This rail is a rung of the equipment ladder on the back of an enclosure door. Measure from its middle.

Two M6 studs on the door hold it, at ±100 mm. Each stands 11 mm out of a 14 mm collar and may be 1 mm out of place. The nuts have 14.2 mm flanges, and neither nut nor stud may stand out behind the rail. Uprights 25 mm wide and 15 mm deep are welded square against its long sides, centred at ±150 mm.

Accessories need 4.5 mm holes at 25 mm pitch, carried on over the uprights' centre lines. The door's gasket begins at ±179.5 mm. Expect 46 N at each stud, in dry indoor air. Quantity: 9,000 a year.

I choose the same section as the uprights, 25 x 15 mm, so the ladder's faces are flush. Closed galvanised tube with a 1.5 mm wall is bought in lengths, sawn and drilled.

At 332 mm long, the rail runs 3.5 mm past the outer side of each upright, which gives the weld a land, and it still stops 13.5 mm short of the gasket.

The nuts sit inside. The rear wall has 17 mm holes that let the 14.2 mm flange through, and the wall on the studs has 9 mm holes. Those leave 1.5 mm all round the stud for welding scatter, while the flange still bears on the wall. The stud's 11 mm ends inside the 15 mm tube.

The accessory holes go through the rear wall only. Thirteen places fit between ±150 mm; the two at the studs are given up, which leaves eleven.

The part in build123d (millimetres):

```python
"""Cross rail."""

from build123d import *

PITCH = 25
FRAME_X = 6 * PITCH
TUBE_W = 25
TUBE_H = 15
TUBE_WALL = 1.5
TUBE_R = 2.5
RAIL_HOLE, STUD_HOLE, SOCKET_HOLE, WELD_LAND = 4.5, 9, 17, 3.5
CROSS_RAIL = dict(length=2 * (FRAME_X + WELD_LAND) + TUBE_W, holes=13, studs=(-100, 100))


def rail_holes(holes, studs):
    grid = [PITCH * (n - (holes - 1) / 2) for n in range(holes)]
    return [x for x in grid if x not in studs]


def rail(length, holes, studs):
    """Tube with a row of holes for equipment. Its nuts sit inside, on the wall that lies on the studs."""
    with BuildPart() as piece:
        with BuildSketch(Plane.YZ), Locations((0, TUBE_H / 2)):
            RectangleRounded(TUBE_W, TUBE_H, TUBE_R)
            offset(amount=-TUBE_WALL, mode=Mode.SUBTRACT)
        extrude(amount=length / 2, both=True)
        with Locations([(x, 0, TUBE_H) for x in rail_holes(holes, studs)]):
            Hole(RAIL_HOLE / 2, TUBE_WALL)
        with Locations([(x, 0, TUBE_H) for x in studs]):
            CounterBoreHole(STUD_HOLE / 2, SOCKET_HOLE / 2, TUBE_WALL)
    return piece.part


result = rail(**CROSS_RAIL)
```
